Two of these discs meet face to face in a vacuum interrupter; they carry the current and face the arc. Datum: the rim of the cup behind the disc, with angles about the axis.

- The cup's rim is a ring 64 mm outside and 50 mm inside. Six slots open in it, about 6 mm wide, centred near 27° and every 60° on. The disc mustn't bridge them.
- A 2 mm pin stands 1.5 mm out of the rim, 28.5 mm from the axis at 11°.
- A spool inside the cup ends level with the rim: flange 38 mm, spigot 9.8 mm across and 2 mm long, with a vent that must stay open.
- Closing force 3.2 kN, at about 1 m/s; 1,250 A steady, 31.5 kA when breaking.
- An axial field crosses the disc: keep eddy currents small.
- Both discs together may wear 3 mm.
- 12,000 a year.

Copper alone would weld shut under fault current; chromium in it resists that and slows the wear. The mix is pressed and sintered near to size, then turned, slotted and drilled.

The disc is 5 mm thick, so 3.5 mm remains after its share of the wear. Only the middle 36 mm is flat. The face falls away by 1 mm toward the rim, which keeps the closing force of new discs over the spool's flange and off the slotted cup. At worst 580 mm² touches: 3,200 / 580 = 5.5 MPa and 2.2 A/mm².

Twelve radial slots, 2.5 mm wide, run from 11.75 mm off the axis out through the rim and cut the eddy currents. They stand at 26° and every 30° on, so every second one opens over a slot of the cup. The pin's blind hole, 2.2 mm wide and 1.7 mm deep, fixes that angle.

The 10 mm bore takes the spigot and leaves the vent open.

The model, in OpenSCAD:

```openscad
// Contact disc. Its contact face is at z = 0; its back lies on the cup's rim, the brief's datum, at z = DISC_T.

$fn = 192;

BRAZE = 0.2;  // play of a brazed spigot, on its diameter
CONTACT_D = 64;
SPIGOT_D = 10;
DISC_T = 5;
DISC_FACE_D = 36;
DISC_BEVEL = 1;
DISC_R = 1;
DISC_SLOTS = 12;
DISC_SLOT_W = 2.5;
DISC_SLOT_AT = 13;
CUP_BORE = 50;
PIN_HOLE = 2.2;
PIN_PROUD = 1.5;
PIN_ANGLE = 11;  // the pin lays a slot of the disc over each slot of the cup, so that no ring is closed
PIN_AT = (CONTACT_D + CUP_BORE) / 4;

r = CONTACT_D / 2;
eps = 0.01;

// Half section, with the corner between bevel and rim rounded
module section() {
    slope = atan2(DISC_BEVEL, r - DISC_FACE_D / 2);
    centre = [r - DISC_R, DISC_BEVEL + DISC_R * (1 / cos(slope) - tan(slope))];
    steps = 24;
    polygon(concat(
        [[0, 0], [DISC_FACE_D / 2, 0]],
        [for (i = [0:steps])
            let (a = (slope - 90) * (1 - i / steps))
            centre + DISC_R * [cos(a), sin(a)]],
        [[r, DISC_T], [0, DISC_T]]
    ));
}

module slot() {
    hull()
        for (x = [DISC_SLOT_AT, DISC_SLOT_AT + r])
            translate([x, 0])
                circle(d = DISC_SLOT_W);
}

module disc() {
    difference() {
        rotate_extrude()
            section();

        translate([0, 0, -eps])
            cylinder(d = SPIGOT_D, h = DISC_T + 2 * eps);

        // slots against eddy currents
        translate([0, 0, -eps])
            linear_extrude(DISC_T + 2 * eps)
                for (i = [0:DISC_SLOTS - 1])
                    rotate(PIN_ANGLE + (i + 0.5) * 360 / DISC_SLOTS)
                        slot();

        // pin hole
        rotate([0, 0, PIN_ANGLE])
            translate([PIN_AT, 0, DISC_T - PIN_PROUD - BRAZE])
                cylinder(d = PIN_HOLE, h = PIN_PROUD + BRAZE + eps);
    }
}

disc();
```
